A floor robot's cleaning rollers each need a stiff core that carries a slip-on sleeve with a 50.1 mm bore, 400 mm long. At each end a plug, 46.9 mm in diameter and 20 mm long, must sit with its inner face 164.4 mm from the roller's middle. A fixed bearing housing, 40 mm in diameter, reaches 13.5 mm into the roller's end. The core turns at up to 1,500 rpm in water and detergent, bears up to 66 N on the floor and passes 2.8 N m at peak; 4,000 are wanted each year.

Standard aluminium tube, 50 mm outside with a 2 mm wall, fits the sleeve and is light to spin. I saw it to 402 mm, which leaves 1 mm to face off each end. With 66 N spread along it, the bending stress is 66 x 400/8/3,480 = 1 MPa, so the wall is set by the machining at the ends and not by strength.

Both ends are faced, to a length of 400 mm, and counterbored to 47 mm, 35.6 mm deep. That leaves a shoulder 0.5 mm high, which stops the plug at its place, and 1.5 mm of wall. The plug is glued in, and 15.6 mm of open bore remain outside it. The bearing housing sits in there with 3.5 mm round it, so the roller cleans over its bearings too. The glue carries 2.8 N m at about 0.04 MPa.

The model, in CadQuery:

```python
"""Roller core. The plugs are glued in against the counterbores' shoulders."""

import cadquery as cq

SIDES = (1, -1)
ROLLER_L = 400
CORE_D = 50
HOOD_Y = 201
PLATE_T = 3
HOUSING_L = 16
END_FLOAT = 1.5
PLUG_L = 20

WASHER_T, PLUG_SEAT_D = 0.6, 47
PLUG_Y = HOOD_Y - HOUSING_L - WASHER_T - END_FLOAT - PLUG_L  # the left plug's inner face, from the robot's middle; the roller's middle lies PLATE_T / 2 to the right of that
PLUG_DEPTH = (ROLLER_L - PLATE_T) / 2 - PLUG_Y

part = (
    cq.Workplane("XY")
    .workplane(offset=-ROLLER_L / 2)
    .circle(CORE_D / 2)
    .circle(CORE_D / 2 - 2)
    .extrude(ROLLER_L)
)
for s in SIDES:
    seat = (
        cq.Workplane("XY")
        .workplane(offset=s * ROLLER_L / 2)
        .circle(PLUG_SEAT_D / 2)
        .extrude(-s * PLUG_DEPTH)
    )
    part = part.cut(seat)

result = part
```
